- Holds the return pulley of a belt drive and moves it to tension the belt, 3 mm each way.
- Datum: x from the shaft axis, y from the middle plane, z from the base's underside. The axis is at z = 60.
- Base: two ribs 10 mm wide at y = ±27, tops at z = 14, with M5 threads at x = −18 and 21.
- Shaft: bearings 17 × 40 × 12 mm, from 33 to 45 mm each side of the middle. The pulley is 38 mm in diameter. The assembled shaft goes in from one side.
- End plate: inner face at x = −42. M6 tensioning screws come through at y = ±14, z = 60, and M8 stop screws at y = ±41, z = 21.
- Two buffers, 16 × 62 mm, fix to the front at y = ±41 with M4 screws at z = 36 and 47.
- Belt load: up to 3,100 N along x.
- 800 a year.

The belt pulls at shaft height, so the M6 threads are at that height too and the pull does not tilt the fork. They sit in a 9 mm back wall. Half the load at 19 mm from each cheek gives 29 N m, or 34 MPa net of the thread.

The fork is milled from a 6061 block, because the two bearing seats must line up. Both are bored in one pass from one side. A 34 mm lip stops the far bearing and a circlip groove holds the near one. The 38 mm pulley passes through the 40 mm bore.

The cheeks are 16 mm thick, which matches the buffers' width. A tongue 43.4 mm wide runs between the ribs with 0.3 mm each side. It limits skew to about half a degree, and the two M6 screws set the shaft square. Four slots in the 7 mm floor give the 3 mm travel each way.

The part in CadQuery (millimetres):

```python
"""Idler fork."""

import math
import cadquery as cq

AXIS_Z = 60  # idler, drive shaft and motor
LEAD_IN = 0.5
RIB_Y = 27
RIB_Z = 14
BUFFER_Y = 41
BUFFER_SCREWS = -24, -13  # from the pad's middle; both lie below the carriage, which strikes the upper half
BEARING_OD = 40
BEARING_W = 12
BEARING_LIP = 34
FORK_BACK, FORK_NOSE, FORK_W, FORK_TOP, FORK_CHEEK = 36, 31, 98, 91, 16
FORK_WALL, FORK_FLOOR, FORK_R, FORK_TONGUE, TONGUE_W = 9, 7, 8.5, 2, 43.4
FORK_SCREW_X, FORK_TRAVEL, TENSION_Y = (-18, 21), 3, 14
IDLER_SPAN = FORK_W / 2 - FORK_CHEEK  # middle to bearing
CLIP_GROOVE = 42.5
CLIP_GROOVE_W = 1.85
CLIP_Y = IDLER_SPAN + BEARING_W + 0.15  # with the groove's own play the idler floats 0.25
PITCH = {3: 0.5, 4: 0.7, 5: 0.8, 6: 1, 8: 1.25}
CORE = {3: 2.5, 4: 3.3, 5: 4.2, 6: 5, 8: 6.8}
CLEAR = {3: 3.4, 4: 4.5, 5: 5.5, 6: 6.6, 8: 9}
DRILL_POINT = 118
FRONT = (-1, 0, 0)
BACK = (1, 0, 0)
SIDES = (-1, 1)


def tapped(size, depth, face, x, points, through=False):
    """Threads to depth; a blind one is drilled three pitches deeper."""
    profile = [(0, 0), (size / 2, 0), (size / 2, -depth)]
    if through:
        profile.append((0, -depth))
    else:
        p = CORE[size] / 2
        pilot_depth = depth + 3 * PITCH[size]
        tip = pilot_depth + p / math.tan(math.radians(DRILL_POINT / 2))
        profile += [(p, -depth), (p, -pilot_depth), (0, -tip)]
    shape = cq.Workplane("XZ").polyline(profile).close().revolve(360, (0, 0), (0, 1)).val()
    plane = cq.Plane(origin=(x, 0, AXIS_Z), xDir=(0, 1, 0), normal=face)
    # the plane's y axis points down when it faces the front
    up = plane.yDir.z
    return (
        cq.Workplane(plane)
        .pushPoints([(y, up * z) for y, z in points])
        .eachpoint(lambda loc: shape.moved(loc), useLocalCoordinates=True)
    )


half, floor, clip, seat = FORK_W / 2, RIB_Z + FORK_FLOOR, CLIP_Y, IDLER_SPAN + BEARING_W

# (r, y) corners, from the clip's side at -y to the lip at +y
bore = (
    cq.Workplane("XY", origin=(0, 0, AXIS_Z))
    .polyline([
        (0, -half), (BEARING_OD / 2 + LEAD_IN, -half), (BEARING_OD / 2, LEAD_IN - half),
        (BEARING_OD / 2, -clip - CLIP_GROOVE_W), (CLIP_GROOVE / 2, -clip - CLIP_GROOVE_W),
        (CLIP_GROOVE / 2, -clip), (BEARING_OD / 2, -clip),
        (BEARING_OD / 2, seat), (BEARING_LIP / 2, seat), (BEARING_LIP / 2, half), (0, half),
    ])
    .close()
    .revolve(360, (0, 0), (0, 1))
)

pocket = (
    cq.Workplane("XY", origin=(FORK_WALL - FORK_BACK, 0, floor))
    .box(FORK_BACK + FORK_NOSE - FORK_WALL, 2 * IDLER_SPAN, FORK_TOP - floor, centered=(False, True, False))
    .edges("|Z and <X")
    .fillet(FORK_R)
)

slots = (
    cq.Workplane("XY", origin=(0, 0, RIB_Z))
    .pushPoints([(x, side * RIB_Y) for x in FORK_SCREW_X for side in SIDES])
    .slot2D(2 * FORK_TRAVEL + CLEAR[5], CLEAR[5])
    .extrude(FORK_FLOOR)
)

tension_screws = tapped(6, FORK_WALL, FRONT, -FORK_BACK, [(side * TENSION_Y, 0) for side in SIDES], through=True)
buffer_screws = tapped(4, 10, BACK, FORK_NOSE, [(side * BUFFER_Y, z) for z in BUFFER_SCREWS for side in SIDES])

fork = (
    cq.Workplane("YZ", origin=(-FORK_BACK, 0, 0))
    .polyline([
        (TONGUE_W / 2, RIB_Z - FORK_TONGUE), (TONGUE_W / 2, RIB_Z), (half, RIB_Z), (half, FORK_TOP),
        (-half, FORK_TOP), (-half, RIB_Z), (-TONGUE_W / 2, RIB_Z), (-TONGUE_W / 2, RIB_Z - FORK_TONGUE),
    ])
    .close()
    .extrude(FORK_BACK + FORK_NOSE)
    .cut(pocket)
    .cut(slots)
    .cut(bore)
    .cut(tension_screws)
    .cut(buffer_screws)
)

result = fork
```
